Between its two wheels, the lower run of a robot's rubber track would be pushed up by every stair edge. A support on the hull's side must carry it. Heights are in mm above the ground, and "out" counts from the mounting face.

- Belt: its inner teeth reach up to 12.6. Guide horns, 5 wide, run 21 out and reach up to 15.
- The belt covers 1 to 41 out.
- Fixing: four M3 threads, 36.5 high, at 20 and 60 either side of the middle.
- The mounting face starts at 32 high and reaches 65 either side of the middle.
- The wheels leave 99 ahead of the middle and 89 behind it.
- A camera housing stands out from the hull above the middle; stay below 43.
- Load: the laden robot's 160 N on one edge, anywhere along the part.
- Sliding at up to 1 m/s in grit and water.
- 300 a year, replaced when worn.

Rubber teeth slide along this part, often wet and dirty, so it is milled from acetal, which slides well and doesn't rust or swell much.

The sole lies 12.8 mm above the ground, 0.2 mm over the teeth, so the belt touches it only when something pushes up. A groove 6.5 mm wide and 2.7 mm deep lets the guide horns through. Both lower ends are rounded to 8 mm, so that teeth run on without catching.

The part is 166 mm long and 32 wide, but mostly hollow: a 4 mm back wall, a 5.5 mm sole and ribs every 40 mm. With 160 N in the middle of a 37 mm bay, the sole sees about 160 x 37 / 8 / 137 = 5.4 MPa.

The back wall is the weaker spot. A push under the belt's middle, 21 out, tips the part about its top edge, 5.5 above the screws, and they must pull with 160 x 21 / 5.5 = 610 N. Even if one screw took all of that, the wall round it would see about 610 x 37 / 8 / 54 = 52 MPa, and acetal yields at about 65.

The bays are open outward and upward. Each holds one screw, which a key reaches from the side, and mud can fall out.

The model, in build123d:

```python
"""Skid. x runs along it from its middle, y up from the sole, which is 12.8 above the ground, and z out from the mounting face."""

from build123d import *

TRACK_X = 113
HULL_X = 89
CLEAR = {2: 2.4, 2.5: 2.9, 3: 3.4, 4: 4.5, 5: 5.5}
PANEL_T = 3
BELT_TOOTH_R = 2.6
GUIDE_H = 5
GROOVE_W = 6
SKID_L, SKID_W, SKID_Z, SKID_TOP, SKID_SOLE, SKID_WALL, SKID_RIB, SKID_NOSE = 166, 32, 12.8, 42, 5.5, 4, 3, 8
SKID_SCREWS = [(u, 36.5) for u in (-60, -20, 20, 60)]
DOWN = (Align.CENTER, Align.CENTER, Align.MAX)


def on(plane, points, z=0):
    """Places on a face, each with z pointing out of the material."""
    return [plane.location * Pos(u, v, z) for u, v in points]


def at_height(points, z):
    return on(Plane.XY, points, z)


def bore(places, d, depth):
    with Locations(*places):
        Cylinder(d / 2, depth, align=DOWN, mode=Mode.SUBTRACT)


def pockets(boxes, z, radius):
    """Rounded rectangles (x from, x to, y from, y to) at one height."""
    with BuildSketch(Plane.XY.offset(z)) as sketch:
        for x0, x1, y0, y1 in boxes:
            with Locations(((x0 + x1) / 2, (y0 + y1) / 2)):
                RectangleRounded(x1 - x0, y1 - y0, radius)
    return sketch.sketch


SKID_X, SKID_GROOVE = HULL_X + PANEL_T, (GROOVE_W + 0.5, GUIDE_H - BELT_TOOTH_R + 0.3)

high, bay = SKID_TOP - SKID_Z, SKID_SCREWS[1][0] - SKID_SCREWS[0][0]
with BuildPart() as skid:
    with BuildSketch() as side:
        Rectangle(SKID_L, high, align=(Align.CENTER, Align.MIN))
        fillet(side.vertices().group_by(Axis.Y)[0], SKID_NOSE)
    extrude(amount=SKID_W)
    bays = [(u - (bay - SKID_RIB) / 2, u + (bay - SKID_RIB) / 2, SKID_SOLE, high + 10) for u, _ in SKID_SCREWS]
    extrude(pockets(bays, SKID_WALL, 7), SKID_W, mode=Mode.SUBTRACT)
    with Locations((0, 0, TRACK_X - SKID_X)):
        Box(SKID_L, 2 * SKID_GROOVE[1], SKID_GROOVE[0], mode=Mode.SUBTRACT)
    bore(at_height([(u, v - SKID_Z) for u, v in SKID_SCREWS], SKID_WALL), CLEAR[3], SKID_WALL)

result = skid.part
```
